Under a pool robot, a soft silicone cap covers the power switch, and this part holds it watertight at 25 kPa and guides the plunger behind it. Heights count from the pod's inner floor on the cap's axis. The cap's sealing bead, a 2.2 mm round cord on a 32 mm circle, lies on the floor. Screw bosses with 2.4 mm holes stand 6.5 mm high at 23 mm radius, at 60°, 180° and 300°. The plunger is 18 mm across, rests with its underside at 5.1 mm under a spring force of 8.2 N, ends at 10.5 mm and must slide up by 2.7 mm; below its flange it has a foot 8.8 mm across. The circuit board lies at 17.5 mm, and a lamp on it, 12 mm off the axis, must shine down through the cap. The product sells 100,000 a year.

Two jobs share one axis, so one ABS moulding does both and keeps the plunger central over the cap. A two-plate mould forms it.

A pressing ring, 2.6 mm wide at its face, stops 1.6 mm above the floor. The 2.2 mm bead is then squeezed by 0.6 / 2.2 = 27%. The bosses set that gap, not the force on the screws. ABS creeps, so some squeeze will be lost between the three screws, and that is to be tested.

The ring hangs from a plate 2.5 mm thick with three ears. In its middle a sleeve with an 18.3 mm bore guides the plunger and ends 12 mm above the floor, clear of the board. A ledge at its foot, 14.7 mm inside, stops the plunger at 5.1 mm and carries the spring's 8.2 N, while the foot passes through.

Three spokes, 4 mm wide and in line with the ears, hold the sleeve. The lamp shines down between them.

CAD program (FreeCAD, mm):

```python
"""Cap clamp. Squeezes the switch cap's bead; three spokes carry a sleeve that guides the plunger and stops it on a ledge. z runs up the cap's axis, and the pod's inner floor is at z = 15.5."""

import FreeCAD as App
import Part
from FreeCAD import Vector

WALL = 2.5  # plate and spokes
THICK = 3  # the pod's floor
SMALL_CLEAR = 3.2
POD_LOW = 12.5
POD_FLOOR = POD_LOW + THICK
CAP_D = 29
CLAMP_R = 23
CLAMP_Z = 22
CAP_GLAND = 1.6
PLUNGER_D = 18
PLUNGER_Z = 20.6
PLUNGER_TOP = 26


def turned(*points):
    """A body of revolution about z from its half section (r, z)."""
    corners = [Vector(r, 0, z) for r, z in points]
    section = Part.Face(Part.makePolygon(corners + corners[:1]))
    return section.revolve(Vector(0, 0, 0), Vector(0, 0, 1), 360)


def polar(shape):
    """Three copies of a shape about z, the first at 60 degrees."""
    return [shape.rotated(Vector(0, 0, 0), Vector(0, 0, 1), a) for a in (60, 180, 300)]


r, face = CAP_D / 2, POD_FLOOR + CAP_GLAND

plate = Part.makeCylinder(r + 3.4, WALL, Vector(0, 0, CLAMP_Z))
plate = plate.cut(Part.makeCylinder(r - 0.4, WALL + 2, Vector(0, 0, CLAMP_Z - 1)))
plate.rotate(Vector(0, 0, 0), Vector(0, 0, 1), 60)

# round-ended lugs for the screws, rooted in the plate
a = Vector(CLAMP_R - 6, -4, CLAMP_Z)
b = Vector(CLAMP_R, -4, CLAMP_Z)
c = Vector(CLAMP_R, 4, CLAMP_Z)
d = Vector(CLAMP_R - 6, 4, CLAMP_Z)
outline = Part.Wire([
    Part.LineSegment(a, b).toShape(),
    Part.Arc(b, Vector(CLAMP_R + 4, 0, CLAMP_Z), c).toShape(),
    Part.LineSegment(c, d).toShape(),
    Part.LineSegment(d, a).toShape(),
])
lug = Part.Face(outline).extrude(Vector(0, 0, WALL))
spoke = Part.makeBox(5, 4, WALL, Vector(r - 2 - 2.5, -2, CLAMP_Z))
clamp = plate.multiFuse(polar(lug) + polar(spoke)).removeSplitter()

bore = PLUNGER_D / 2 + 0.15
sleeve = turned(
    (bore - 1.8, PLUNGER_Z - 1.5),
    (bore + 1.5, PLUNGER_Z - 1.5),
    (bore + 1.6, CLAMP_Z),
    (bore + 1.5, PLUNGER_TOP + 1.5),
    (bore + 0.4, PLUNGER_TOP + 1.5),
    (bore + 0.06, PLUNGER_TOP + 1),
    (bore, PLUNGER_Z),
    (bore - 1.8, PLUNGER_Z),
)
rim = turned((r, face), (r + 2.6, face), (r + 2.8, CLAMP_Z + 1), (r - 0.2, CLAMP_Z + 1))
clamp = clamp.multiFuse([sleeve, rim]).removeSplitter()

hole = Part.makeCylinder(SMALL_CLEAR / 2, 5, Vector(CLAMP_R, 0, CLAMP_Z - 1))
for h in polar(hole):
    clamp = clamp.cut(h)

result = clamp.removeSplitter()
Part.show(result)
```
